- Seat for a drone's battery in a tray on top of a plastic spray tank.
- The tray's floor is 196 mm wide and 224 mm long, with sloping walls, and drains through two channels in the rear one. Datum: its middle.
- Four M5 threaded inserts stand at x ±76, y ±80, with heads 10 mm across and 1 mm high. The tank's moulding can shift each by about 0.8 mm. Loose 3 mm spacers, 12 mm across, go on the heads, and flanged screws 11.8 mm across hold the plate.
- The battery weighs 4.8 kg, is 160 mm wide and 200 mm long, and rests on a pad of closed-cell foam, 168 × 204 × 4 mm, which is stuck on the plate and notched round the screws. Two 25 mm straps go round it and under the plate.
- Flight and landing reach 2 g.
- Water and spilt chemicals must run off.
- One per drone, 300 a year.

Everything here can be cut from flat sheet, so one laser job makes it. I take 1.5 mm 5052-H32, which resists corrosion well without a coating.

The plate is 188 × 204 mm with 10 mm corners, and drops into the tray with 4 mm to spare at each side. The screw holes are 7.5 mm for M5. That gives 1.25 mm of play all round, more than the tank's 0.8 mm, and the 11.8 mm flange still covers the hole when the screw sits at its edge.

Straps pass through four slots, 30 × 4 mm, at x ±87 and y ±45. They lie just outside the 160 mm pack, so the strap pulls down its sides.

Sixteen slanted slots, 62 × 9 mm, save about 35 g. They drain nothing, as the foam pad covers them. Liquid runs off the pad and down the gaps round the plate, 4 mm at the sides and 10 mm at the ends, then under the plate to the channels in the tray's rear wall.

The part in FreeCAD (millimetres):

```python
"""Battery plate. Z = 0 is its underside, 4 mm above the tray's floor."""

import FreeCAD as App
import Part
from FreeCAD import Vector

TRAY_EDGE = 10
TRAY_PLATE_W, TRAY_PLATE_L, TRAY_PLATE_T, TRAY_SCREW_X, TRAY_SCREW_Y = 188, 204, 1.5, 76, 80
TRAY_SLOT_W, TRAY_SLOT_L, TRAY_SLOT_X, TRAY_SLOT_PITCH, TRAY_SLOTS, TRAY_SLOT_ANGLE = 9, 62, 35, 20, 8, 25
WEBBING_W, WEBBING_L, WEBBING_X, WEBBING_Y = 4, 30, 87, 45  # slots for 25 mm battery straps
TRAY_HOLE_D = 7.5
TRAY_SCREWS = [(x, y) for x in (-TRAY_SCREW_X, TRAY_SCREW_X) for y in (-TRAY_SCREW_Y, TRAY_SCREW_Y)]


def slot(length, width, x, y, angle):
    """Round-ended slot through the plate, centred on (x, y); length is overall."""
    r = width / 2
    h = length / 2 - r
    wire = Part.Wire([
        Part.LineSegment(Vector(-h, -r, 0), Vector(h, -r, 0)).toShape(),
        Part.Arc(Vector(h, -r, 0), Vector(h + r, 0, 0), Vector(h, r, 0)).toShape(),
        Part.LineSegment(Vector(h, r, 0), Vector(-h, r, 0)).toShape(),
        Part.Arc(Vector(-h, r, 0), Vector(-h - r, 0, 0), Vector(-h, -r, 0)).toShape(),
    ])
    solid = Part.Face(wire).extrude(Vector(0, 0, TRAY_PLATE_T))
    solid.Placement = App.Placement(Vector(x, y, 0), App.Rotation(Vector(0, 0, 1), angle))
    return solid


plate = Part.makeBox(TRAY_PLATE_W, TRAY_PLATE_L, TRAY_PLATE_T, Vector(-TRAY_PLATE_W / 2, -TRAY_PLATE_L / 2, 0))
corners = [e for e in plate.Edges if e.BoundBox.ZLength > TRAY_PLATE_T / 2]
plate = plate.makeFillet(TRAY_EDGE, corners)

cutters = []
for side in (1, -1):
    for i in range(TRAY_SLOTS):
        y = (i - (TRAY_SLOTS - 1) / 2) * TRAY_SLOT_PITCH
        cutters.append(slot(TRAY_SLOT_L, TRAY_SLOT_W, side * TRAY_SLOT_X, y, side * TRAY_SLOT_ANGLE))
for x in (-WEBBING_X, WEBBING_X):
    for y in (-WEBBING_Y, WEBBING_Y):
        cutters.append(slot(WEBBING_L, WEBBING_W, x, y, 90))
for x, y in TRAY_SCREWS:
    cutters.append(Part.makeCylinder(TRAY_HOLE_D / 2, TRAY_PLATE_T, Vector(x, y, 0)))

result = plate.cut(cutters)
Part.show(result)
```
